Design the rod-end closure of a 25 mm air cylinder. It guides and seals a 9.97 mm rod through a bought bush, 12 mm outside and 10 mm long, and a lipped seal made for a groove 15 mm across and 4.15 mm long, with a 0.9 mm wiper outside it. All positions count from the barrel's mouth. Inward, the barrel is bored 27.4 mm for 3 mm and threaded M27 × 1 to 9 mm, sealed by a 25 × 1.2 O-ring, and a 20 mm bumper lands at 8 mm, spreading to 23.3 mm. Outward, an R1/8 stud enters at 8 mm, and a 5 mm bracket and 7 mm nut clamp on M22 × 1.5 from a shoulder at 16 mm. The rod's spanner flats retract to 33 mm. Fitters turn the part home with a spanner, then back by up to 60° to bring its port into line with the rear one, where thread locker holds it. Proof pressure is 1.5 MPa; yearly need, 40,000.

The bush, the seal and the barrel thread have to line up, which makes this a turned part: 6061-T6 bar, two set-ups, then milled flats and port, and blue anodising. The port is milled at a set angle from the start of the barrel thread, so that it comes home 0 to 60° past the rear one. Turning it back then moves the part out by 0.17 mm at most, and the 1 mm pilot still keeps the O-ring inside the barrel.

The nose ends 30 mm from the mouth. That gives 14 mm for bracket and nut, and stays 3 mm short of the rod's flats. The bush is pressed in from inside over a 1 mm lead-in and sits from 13.5 to 23.5 mm, just past the port thread, which ends at 12.9 mm. Behind it the bore is 12.3 mm, so air flows through a 1.2 mm gap round the rod and the port can be tapped straight in.

A 1.35 mm land separates bush and seal groove. Outside the groove a 12 mm mouth, 1 mm deep, shelters the wiper. About 2.6 mm of wall is left between groove and nose thread. Two flats, 28 mm apart and 9 mm long, take the spanner, at right angles to the port.

The model, in FreeCAD:

```python
"""Front cap."""

import FreeCAD as App
import Part
from FreeCAD import Vector

EDGE = 0.3  # broken edges and small lead-ins
CHAMFER = 0.5
LEAD_IN = 1  # length of the shallow cone that guides the bush in
SPIGOT_D = 27
SPIGOT_L = 9
SPIGOT_CHAMFER = 0.7
GLAND_ROOT_D = 25.5
GLAND_L = 2
PILOT_D, PILOT_L = 27.32, 1  # centres the cap, and keeps the O-ring inside the barrel when the cap is turned back
GLAND_END = PILOT_L + GLAND_L
CAP_D, CAP_L = 32, 16
MOUNT_D = 22
MOUNT_CHAMFER = 1.1
MOUNT_RELIEF_D, MOUNT_RELIEF_L = 19.8, 2
RECESS_D, RECESS_L = 24, 1  # where the bumper lands; squeezed hardest, it spreads to 23.3
PORT_D = 9.728
PORT_Z = CAP_L / 2
PORT_DRILL_D, PORT_TAP_DEPTH = 8.6, 14.5  # tapped through to the bore: 9 of full thread, where the longest stud takes 7.4
PORT_MOUTH_D, PORT_MOUTH_L = 10.5, 0.9  # spot face that squares the start of the thread
NOSE_L = 14
CAP_AF, CAP_FLAT_L, CAP_FLAT_R = 28, 9, 1.5
BUSH_D = 12
BUSH_L = 10
BUSH_TOP = 23.5
AIR_BORE_D = 12.3  # round the rod, behind the bush
LAND_D = 10.6
SEAL_GROOVE_D, SEAL_GROOVE_L = 15, 4.15
MOUTH_D, MOUTH_L = 12, 1
NOSE_END = CAP_L + NOSE_L
SEAL_GROOVE_TOP = NOSE_END - MOUTH_L
STOP_DEPTH = SPIGOT_L - RECESS_L


def half_section(*corners):
    """A face in the YZ plane through corners given as (diameter, z)."""
    points = [Vector(0, d / 2, z) for d, z in corners]
    return Part.Face(Part.makePolygon(points + points[:1]))


def port_bore(d, x0, x1):
    """A cylinder on the port's axis, from x0 inwards to x1."""
    return Part.makeCylinder(d / 2, x0 - x1, Vector(x0, 0, PORT_Z), Vector(-1, 0, 0))


bush_z = BUSH_TOP - BUSH_L
section = half_section(
    # bumper recess
    (AIR_BORE_D + 2 * EDGE, -STOP_DEPTH),
    (RECESS_D, -STOP_DEPTH),
    (RECESS_D, -SPIGOT_L + EDGE),
    (RECESS_D + 2 * EDGE, -SPIGOT_L),
    # spigot, O-ring groove and pilot
    (SPIGOT_D - 2 * SPIGOT_CHAMFER, -SPIGOT_L),
    (SPIGOT_D, -SPIGOT_L + SPIGOT_CHAMFER),
    (SPIGOT_D, -GLAND_END),
    (GLAND_ROOT_D, -GLAND_END),
    (GLAND_ROOT_D, -PILOT_L),
    (PILOT_D, -PILOT_L),
    (PILOT_D, 0),
    # body
    (CAP_D - 2 * CHAMFER, 0),
    (CAP_D, CHAMFER),
    (CAP_D, CAP_L - CHAMFER),
    (CAP_D - 2 * CHAMFER, CAP_L),
    # mounting thread
    (MOUNT_RELIEF_D, CAP_L),
    (MOUNT_RELIEF_D, CAP_L + MOUNT_RELIEF_L),
    (MOUNT_D, CAP_L + MOUNT_RELIEF_L),
    (MOUNT_D, NOSE_END - MOUNT_CHAMFER),
    (MOUNT_D - 2 * MOUNT_CHAMFER, NOSE_END),
    # mouth and seal groove
    (MOUTH_D + 2 * EDGE, NOSE_END),
    (MOUTH_D, NOSE_END - EDGE),
    (MOUTH_D, SEAL_GROOVE_TOP),
    (SEAL_GROOVE_D, SEAL_GROOVE_TOP),
    (SEAL_GROOVE_D, SEAL_GROOVE_TOP - SEAL_GROOVE_L),
    # land, bush seat and air bore
    (LAND_D, SEAL_GROOVE_TOP - SEAL_GROOVE_L),
    (LAND_D, BUSH_TOP),
    (BUSH_D, BUSH_TOP),
    (BUSH_D, bush_z),
    (AIR_BORE_D, bush_z - LEAD_IN),
    (AIR_BORE_D, -STOP_DEPTH + EDGE),
)
cap = section.revolve(Vector(0, 0, 0), Vector(0, 0, 1), 360)

# port, its mouth started 1 outside the body
cap = cap.cut(port_bore(PORT_MOUTH_D, CAP_D / 2 + 1, CAP_D / 2 - PORT_MOUTH_L))
cap = cap.cut(port_bore(PORT_D, CAP_D / 2, CAP_D / 2 - PORT_TAP_DEPTH))
cap = cap.cut(port_bore(PORT_DRILL_D, CAP_D / 2, 0))

# flats, with a rounded inner corner
flat = Part.makeBox(CAP_D, CAP_L, 2 * CAP_FLAT_L, Vector(-CAP_D / 2, CAP_AF / 2, CAP_L - CAP_FLAT_L))
corner = Vector(0, CAP_AF / 2, CAP_L - CAP_FLAT_L)
flat = flat.makeFillet(CAP_FLAT_R, [e for e in flat.Edges if (e.CenterOfMass - corner).Length < 1e-4])
cap = cap.cut(flat)
cap = cap.cut(flat.mirror(Vector(0, 0, 0), Vector(0, 1, 0)))

result = cap.removeSplitter()
Part.show(result)
```
